- Holds up a cable shelf on the carriage of a welding boom.
- Datum: top left corner of the carriage plate, seen from the front. The plate is 20 mm thick, and its top edge runs to the right from there.
- The shelf is 8 mm plate, with its underside 95 mm above the datum. It reaches from 158 mm left to 82 mm right, and 236 mm forward from the carriage plate's back face.
- Load: about 150 N from drag chain, cables and junction box, some 160 mm in front of the carriage plate.
- A 10 mm gusset under the shelf's middle right part, 41 mm right of the datum, needs a face at least 70 mm high.
- Sixty are needed yearly.

Two thirds of the shelf hangs out past the carriage plate, where there is nothing to stand on. The post is therefore an upside-down L: a leg 82 mm wide and 95 mm high on the plate's edge, and an arm 158 mm long and 50 mm high under the rest of the shelf.

I cut it from 20 mm plate, the same as the carriage plate, so both faces run flush and the leg is welded along the full edge. The load makes 150 N x 0.16 m = 24 N m. On a foot of 82 x 20 mm that is about 4 MPa, so the thickness follows the joint, not the stress. The leg's front also gives the gusset its full height.

S235 suits the welding. The laser cuts the L in one piece, which avoids a weld at the inner corner. It needs no holes.

The part in FreeCAD (millimetres):

```python
"""Shelf post."""

import math
import FreeCAD as App
import Part
from FreeCAD import Vector

PLATE_LEFT = -462
PLATE_HIGH = 400
PLATE_T = 20
PLATE_Z = 1135
PLATE_TOP = PLATE_Z + PLATE_HIGH / 2
BOOM_TUBE = (100, 150, 5)
BOOM_Z = 1147
BOOM_TOP = BOOM_Z + BOOM_TUBE[1] / 2
DRAG_PITCH = 80
DRAG_H = 62
TRAY_T = 3
BOOM_LOOP_X, BOOM_RUN_LINKS, BOOM_LOOP = -1021, 39, (115, 60, 15, 12, 11, 9, 4.5)  # the heading of each link
SHELF_LEFT = -620
SHELF_RIGHT = -380
SHELF_T = 8
SHELF_RIB = 50


def polar(r, degrees):
    return r * math.cos(math.radians(degrees)), r * math.sin(math.radians(degrees))


def pivots(headings):
    """The pivots of a drag chain, from its fixed end."""
    points = [(0, 0)]
    for heading in headings:
        u, v = polar(DRAG_PITCH, heading)
        points.append((points[-1][0] + u, points[-1][1] + v))
    return points


BOOM_DRAG = (180,) * BOOM_RUN_LINKS + BOOM_LOOP
BOOM_DRAG_X, BOOM_DRAG_Z = BOOM_LOOP_X + BOOM_RUN_LINKS * DRAG_PITCH, BOOM_TOP + TRAY_T + DRAG_H / 2
BOOM_PIVOTS = [(BOOM_DRAG_X + u, BOOM_DRAG_Z + v) for u, v in pivots(BOOM_DRAG)]
SHELF_Z = BOOM_PIVOTS[-1][1] - DRAG_H / 2

width = SHELF_RIGHT - PLATE_LEFT
height = SHELF_Z - SHELF_T - PLATE_TOP
arm = PLATE_LEFT - SHELF_LEFT

profile = Part.makePolygon([
    Vector(0, 0, 0),
    Vector(width, 0, 0),
    Vector(width, height, 0),
    Vector(-arm, height, 0),
    Vector(-arm, height - SHELF_RIB, 0),
    Vector(0, height - SHELF_RIB, 0),
    Vector(0, 0, 0),
])
post = Part.Face(profile).extrude(Vector(0, 0, PLATE_T))

result = post
Part.show(result)
```
